Cooling water, 6 L/min at up to 4 bar, enters a sliding copper bar through this part. Measured from the floor of its socket in the copper (6.4 mm bore, 4 mm deep), it runs 4.5 mm beside the axis of a 16 mm bore that ends at 336 mm, then through a carriage window 17 mm wide and 27 mm high from 336 to 360 mm; the frame's outer face is at 386 mm with the bar fully out, and there a hose with a compression nut for 6.35 mm tube must go on and turn. The return pipe runs parallel, 9 mm to the side, and its end rises 9 mm, while the nuts need 20 mm between centres; the part goes through the bore before the carriage is slid on, is baked drained at 230 °C, and is needed 40 times a year.

Side by side at 9 mm, two compression nuts would collide. This pipe's end therefore drops 9 mm while the other rises 9 mm, which puts the ends √(9² + 18²) = 20.1 mm apart.

Together, the offset ends span 26.5 mm and can't pass the 16 mm bore, so the part is sawn from seamless 304L tube, fitted straight and bent afterwards. Two 30° bends of 12.7 mm radius, twice the diameter, start at 341 mm, just outside the bore. The offset end keeps 1.3 mm from the bottom of the carriage's window, so the carriage still slides on. The pipe ends at 395 mm, 9 mm outside the frame, with 32 mm of straight for nut and ferrules.

The 0.9 mm wall leaves a 4.55 mm bore. Water runs at 100 cm³/s / 16.3 mm² = 6.1 m/s and loses about 0.024 x 395 / 4.55 x 0.19 bar = 0.4 bar, a tenth of the supply.

The model, in build123d:

```python
"""Inlet tube."""

from math import radians, tan
from build123d import *

HEARTH_X = 386
TUBE_D = 6.35
TUBE_WALL = 0.9
TUBE_R = 12.7
INLET_X = -9
SPLAY_X, SPLAY, SPLAY_ANGLE = 42, 9, 30  # the ends stand 20 apart, for 1/4 inch compression fittings
BASE = (Align.CENTER, Align.CENTER, Align.MIN)


def bent_tube(path, d, wall, radius, mitre=None):
    with BuildPart() as part:
        with BuildLine() as centre:
            FilletPolyline(*path, radius=radius)
        with BuildSketch(Plane(origin=path[0], z_dir=Vector(path[1]) - Vector(path[0]))):
            Circle(d / 2)
            Circle(d / 2 - wall, mode=Mode.SUBTRACT)
        sweep(path=centre.wire())
        if mitre:
            with Locations(Plane(origin=(0, 0, 0), z_dir=mitre)):
                Cylinder(1.5 * d, 1.5 * d, align=BASE, mode=Mode.SUBTRACT)
    return part.part


end = INLET_X
side = -1

knee, run = HEARTH_X - SPLAY_X, SPLAY / tan(radians(SPLAY_ANGLE))

result = bent_tube([(0, 0, 0), (0, 0, knee), (0, side * SPLAY, knee + run), (0, side * SPLAY, HEARTH_X - end)], TUBE_D, TUBE_WALL, TUBE_R)
```
